A freezing vial needs a screw closure, turned by gloved fingers. Heights are from the tube rim's middle, cap tight; angles anticlockwise from above.

- Tube mouth: 11 mm bore down to a ledge at -7.6 mm, then 9.9 mm. Its ridge is right hand, one start, lead 3.2 mm, crest 9.9 mm and 0.8 mm wide, flanks 25 degrees; middle at -4.62 mm at 0 degrees, ending at 180 degrees.
- Carries a rubber ring, 10.5 x 11.8 x 1.4 mm, with a mid-height bead of 9.8 mm bore, 0.5 mm thick. Squeeze it to 1.1 mm; keep it on opening.
- Ledge limits overtightening to 0.1 mm.
- 1.8 mL of liquid reaches -10.5 mm; leave 10% gas space.
- Top at 9.3 to 10.3 mm; diameter up to 12.6 mm.
- Top takes a marker 8 mm across, 3 mm deep.
- 150 N·mm; -196 to 121 °C; DMSO.
- 10 million yearly.

The ring sets the middle of this cap. Its seat is 1.1 mm above the rim, and a 10.8 mm neck stretches the ring by 3%. A groove 0.6 mm wide and 10.1 mm across takes the bead.

I injection mould the cap in medical polypropylene, which stands DMSO and 121 °C. Two slides form thread and groove. The thread's crest is also 10.8 mm, so an unbroken steel ring can form the seat and draw off over it, leaving no split line there. The crest reaches 0.45 mm under the tube's ridge, and the thread's lower end is cut flat 0.1 mm above the ledge as a stop.

The plug is hollow, 8 mm at its mouth with a 0.8 mm wall there, and gives about 0.45 mL of gas space. A 1 mm web parts it from the marker's recess, 9.6 mm wide at the top. Two fields of thirteen upright flutes give gloved fingers a grip.

The part in build123d (millimetres):

```python
"""Cap, in its place on the tube when tight: z = 0 is the tube's foot, and the middle of its rim, the brief's datum, is at RIM_Z."""

import math
from build123d import *

HEIGHT = 48.5
DRAFT = 0.7
RIM_Z = 38.7
PITCH = 3.2
FLANK = 25
RUN_OUT = 10
PLUG_D, THREAD_D = 9.6, 10.8
THREAD_W = 1.5
THREAD_Z = 32.7  # middle of the cap's thread at 0 degrees
THREAD_FROM = -180
THREAD_TO = 660
CAP_BLUNT, CAP_BLUNT_Z = (20, 130), 36.5  # the groove is filled where it would close to a wedge under the collar
SPARE = 0.1  # ribs reach so far into the wall, and past the crest to which they are trimmed
RING_T = 1.4
SEAL_GAP = 1.1  # flange to the middle of the rim when tight: the ring is squeezed by 21%
FLANGE_D, FLANGE_H = 12.3, 0.7
GRIP_D, GRIP_TOP_D, SHOULDER_R = 12.1, 11.9, 0.3
CROWN_D, CROWN_H = 11, 1.4
RECESS_D = 9.6
RECESS_DEPTH, WEB_T = 7.6, 1
HOLLOW_D = 8
NECK_D = THREAD_D  # so that one unbroken steel forms the ring's seat and draws off over the thread
GROOVE_D, GROOVE_W = 10.1, 0.6
COLLAR_Z = 37.4  # where its underside leaves the plug
TIP_Z, THREAD_END_Z = 30.7, 31.2
CAP_R, ROOT_R = 0.25, 0.12
FLUTES, FLUTE_STEP, FLUTE_R = 13, 8, 0.2
FLUTE_FIELDS = (-124, 56)
SEAT_Z = RIM_Z + SEAL_GAP
GROOVE_Z = SEAT_Z - (RING_T - GROOVE_W) / 2  # its upper wall
COLLAR_TOP = GROOVE_Z - GROOVE_W
FLOOR_Z = HEIGHT - RECESS_DEPTH


def lean(height, angle=DRAFT):
    return height * math.tan(math.radians(angle))


def rise(angle):
    return PITCH * angle / 360


def corners(sketch, *points):
    return [sketch.vertices().sort_by_distance(p)[0] for p in points]


def helical_rib(root_r, crest_r, crest_w, z, start, end):
    """A trapezoidal rib between two angles, at height z at 0 degrees; each end runs out into the wall."""
    spare = math.copysign(SPARE, crest_r - root_r)
    root_r, crest_r, crest_w = root_r - spare, crest_r + spare, crest_w - 2 * lean(SPARE, FLANK)

    def section(angle, share=1):
        depth, top = (crest_r - root_r) * share, crest_w * (1 + share) / 4
        foot = top + lean(abs(depth), FLANK)
        outline = Wire.make_polygon([(0, 0, -foot), (depth, 0, -top), (depth, 0, top), (0, 0, foot)])
        return Rot(Z=angle) * Pos(root_r, 0, z + rise(angle)) * outline

    count = math.ceil((end - start) / 180)
    arc = (end - start) / count
    length = Solid.sweep(Face(section(0)), Edge.make_helix(PITCH, rise(arc), root_r, (0, 0, z)), is_frenet=True)
    lengths = [Rot(Z=start + k * arc) * Pos(Z=rise(start + k * arc)) * length for k in range(count)]
    return lengths + [Solid.make_loft([section(a), section(b, 0.05)]) for a, b in ((start, start - RUN_OUT), (end, end + RUN_OUT))]


def sector(r0, r1, z0, z1, start, end):
    """A block that fills a thread's groove between two angles."""
    r0, r1 = r0 - 2 * SPARE, r1 + 2 * SPARE
    outline = Wire.make_polygon([(r0, 0, z0), (r1, 0, z0), (r1, 0, z1), (r0, 0, z1)])
    return Rot(Z=start) * Solid.revolve(Face(outline), end - start, Axis.Z)


grip_z, crown_z = SEAT_Z + FLANGE_H, HEIGHT - CROWN_H
collar_r = THREAD_D / 2 + 3 * SPARE
thread = helical_rib(PLUG_D / 2, THREAD_D / 2, THREAD_W, THREAD_Z, THREAD_FROM, THREAD_TO)
blunt = sector(PLUG_D / 2, THREAD_D / 2, CAP_BLUNT_Z, COLLAR_TOP, *CAP_BLUNT)
with BuildPart() as flute:
    for z, d in ((grip_z, GRIP_D), (crown_z, GRIP_TOP_D)):
        with BuildSketch(Plane.XY.offset(z)), Locations((d / 2, 0)):
            Circle(FLUTE_R + lean(z - grip_z, 0.5))
    loft()
with BuildPart() as cap:
    # thread, from its flat end into the collar
    add(thread)
    add(blunt)
    split(bisect_by=Plane.XY.offset(THREAD_END_Z))
    split(bisect_by=Plane.XY.offset((COLLAR_Z + COLLAR_TOP) / 2), keep=Keep.BOTTOM)
    # plug, collar, grooved neck, flange, grip and crown; a web parts the recess from the plug's hollow
    with BuildSketch(Plane.XZ) as half:
        lip, tip = (HOLLOW_D / 2, TIP_Z), (PLUG_D / 2, TIP_Z)
        groove = (GROOVE_D / 2, COLLAR_TOP), (GROOVE_D / 2, GROOVE_Z)
        neck_root = (NECK_D / 2, SEAT_Z)
        shoulder, crown_root = (GRIP_TOP_D / 2, crown_z), (CROWN_D / 2, crown_z)
        crown, mouth = (CROWN_D / 2 - lean(CROWN_H), HEIGHT), (RECESS_D / 2, HEIGHT)
        floor = (RECESS_D / 2 - lean(RECESS_DEPTH), FLOOR_Z)
        ceiling = (HOLLOW_D / 2 - lean(FLOOR_Z - WEB_T - TIP_Z), FLOOR_Z - WEB_T)
        Polygon(lip, tip, (PLUG_D / 2, COLLAR_Z), (collar_r, COLLAR_Z + lean(collar_r - PLUG_D / 2, FLANK)),
                (collar_r, COLLAR_TOP), *groove, (NECK_D / 2, GROOVE_Z), neck_root,
                (FLANGE_D / 2, SEAT_Z), (FLANGE_D / 2, grip_z), (GRIP_D / 2, grip_z), shoulder, crown_root,
                crown, mouth, floor, (0, FLOOR_Z), (0, FLOOR_Z - WEB_T), ceiling, align=None)
        fillet(corners(half, lip, tip, crown, mouth, floor, ceiling), CAP_R)
        fillet(corners(half, shoulder), SHOULDER_R)
        fillet(corners(half, *groove, neck_root, crown_root), ROOT_R)
    revolve(axis=Axis.Z)
    # thread and collar have one crest
    with BuildSketch(Plane.XY.offset(TIP_Z)):
        Circle(FLANGE_D)
        Circle(THREAD_D / 2, mode=Mode.SUBTRACT)
    extrude(amount=COLLAR_TOP + SPARE - TIP_Z, mode=Mode.SUBTRACT)
    # two fields of flutes with plain panels between them
    for middle in FLUTE_FIELDS:
        with PolarLocations(0, FLUTES, middle - FLUTE_STEP * (FLUTES - 1) / 2, FLUTE_STEP * FLUTES):
            add(flute.part, mode=Mode.SUBTRACT)

result = cap.part
```
